At the end of a robot's wrist, this piece carries a flat servo on its rear and a strain wave reducer on its front, with the servo's shaft driving the reducer directly. Measured forward from the wrist's front face, which has a 56 mm bore, eight M3 threads on 64 mm and an O-ring lying between 70 and 73 mm diameter, the servo's face (Ø50, pilot Ø20 × 1.5, four M3 on 32 mm) stands at 3 mm and the reducer's face (flange Ø70 × 6, eight holes on 64 mm) at 7 mm. A turning skirt of 74 mm diameter and 1.5 mm wall ends at 10.5 mm and needs a lip seal running on it, whose foot is 78 mm outside, 2.5 mm wide and 2 mm deep. It passes 27 N m of twist and 28 N m of bending at peak, in dust and splashes.

Servo and reducer share one shaft line with no coupling, so concentricity governs. All features are round, and I turn the ring from 6061-T6.

- **Seats:** a 2 mm deep recess centres the reducer's 70 mm flange, and a bore in the web takes the servo's 20 mm pilot. Both open to the front, so they can be bored in one chucking. A 2 mm spigot behind centres the ring in the wrist.
- **Web:** 4 mm between the two faces. The servo's four screws are countersunk from the front, so their heads stay out of the reducer's turning parts.
- **Through holes:** eight on 64 mm let one set of screws clamp reducer, ring and wrist. The twist asks 27 / (8 × 0.032) = 105 N of each.
- **Outside:** 80 mm diameter leaves 1 mm of wall outside the lip seal's groove in the front face, and covers the O-ring behind.

It is powder coated black on the outer cylinder and the 1 mm front rim only. Seats, clamped faces, holes and the seal's groove are masked: a coat of 0.06 to 0.1 mm a side would fill the 0.02 mm a side that the seats have.

CAD program (FreeCAD, mm):

```python
"""Adapter ring."""

import math
import FreeCAD as App
import Part
from FreeCAD import Vector

LEAD_IN = 0.5
RING_D = 80
RING_T = 9
CLEAR = {3: 3.4, 4: 4.5, 5: 5.5, 6: 6.6}
SUNK_HEAD = 2.24  # ISO 10642, in thread diameters
PLAY = 0.04  # on diameter: added to the two bores, taken off the spigot
CUP_14_D, CUP_14_PCD, CUP_14_N = 70, 64, 8
TOOL_SERVO_FRAME, TOOL_SERVO_PILOT, TOOL_SERVO_PCD = 50, 20, 32
FLANGE_SEAL_D = 78
SEAL_W = 2.5
SEAL_DEEP = 2
WRIST_BORE = 56
RING_RECESS, RING_WEB, RING_SPIGOT = 2, 4, 2


def polar(r, angle):
    return Vector(r * math.cos(math.radians(angle)), r * math.sin(math.radians(angle)), 0)


def circle_of(d, count, start=0):
    return [polar(d / 2, start + 360 * k / count) for k in range(count)]


def turned(*profile):
    """A solid of revolution about z from (radius, z) corners."""
    points = [Vector(r, 0, z) for r, z in profile]
    face = Part.Face(Part.makePolygon(points + points[:1]))
    return face.revolve(Vector(0, 0, 0), Vector(0, 0, 1), 360)


def drilled(spots, d, depth, sink=0):
    """A through hole; sink: the diameter of its countersink."""
    mouth = [(sink / 2, 0), (d / 2, (sink - d) / 2)] if sink else [(d / 2, 0)]
    hole = turned((0, 0), *mouth, (d / 2, depth), (0, depth))
    return [hole.translated(spot) for spot in spots]


def seal_groove(z, d):
    return turned((d / 2, z), (d / 2, z + SEAL_DEEP), (d / 2 - SEAL_W, z + SEAL_DEEP), (d / 2 - SEAL_W, z))


TOOL_UNIT_SCREWS = circle_of(CUP_14_PCD, CUP_14_N, 22.5)
RING_CUTS = {
    "reducer screw holes": drilled(TOOL_UNIT_SCREWS, CLEAR[3], RING_T - RING_RECESS),
    "motor screw holes": drilled(circle_of(TOOL_SERVO_PCD, 4, 45), CLEAR[3], RING_WEB, sink=SUNK_HEAD * 3),
}


def ring_profile():
    """z = 0 on the tool reducer's face, running back into the wrist."""
    c = LEAD_IN
    back = RING_T - RING_RECESS
    spigot = (WRIST_BORE - PLAY) / 2
    recess = (CUP_14_D + PLAY) / 2
    room = TOOL_SERVO_FRAME / 2 + 0.5
    pilot = (TOOL_SERVO_PILOT + PLAY) / 2
    outside = [(RING_D / 2 - 0.3, -RING_RECESS), (RING_D / 2, 0.3 - RING_RECESS), (RING_D / 2, back), (spigot, back), (spigot, back + RING_SPIGOT - c), (spigot - c, back + RING_SPIGOT)]
    inside = [(recess + 0.3, -RING_RECESS), (recess, 0.3 - RING_RECESS), (recess, 0), (pilot, 0), (pilot, RING_WEB), (room, RING_WEB), (room, back + RING_SPIGOT)]
    return outside + inside[::-1]


part = turned(*ring_profile())
for holes in RING_CUTS.values():
    part = part.cut(holes)
part = part.cut(seal_groove(-RING_RECESS, FLANGE_SEAL_D))

result = part
Part.show(result)
```
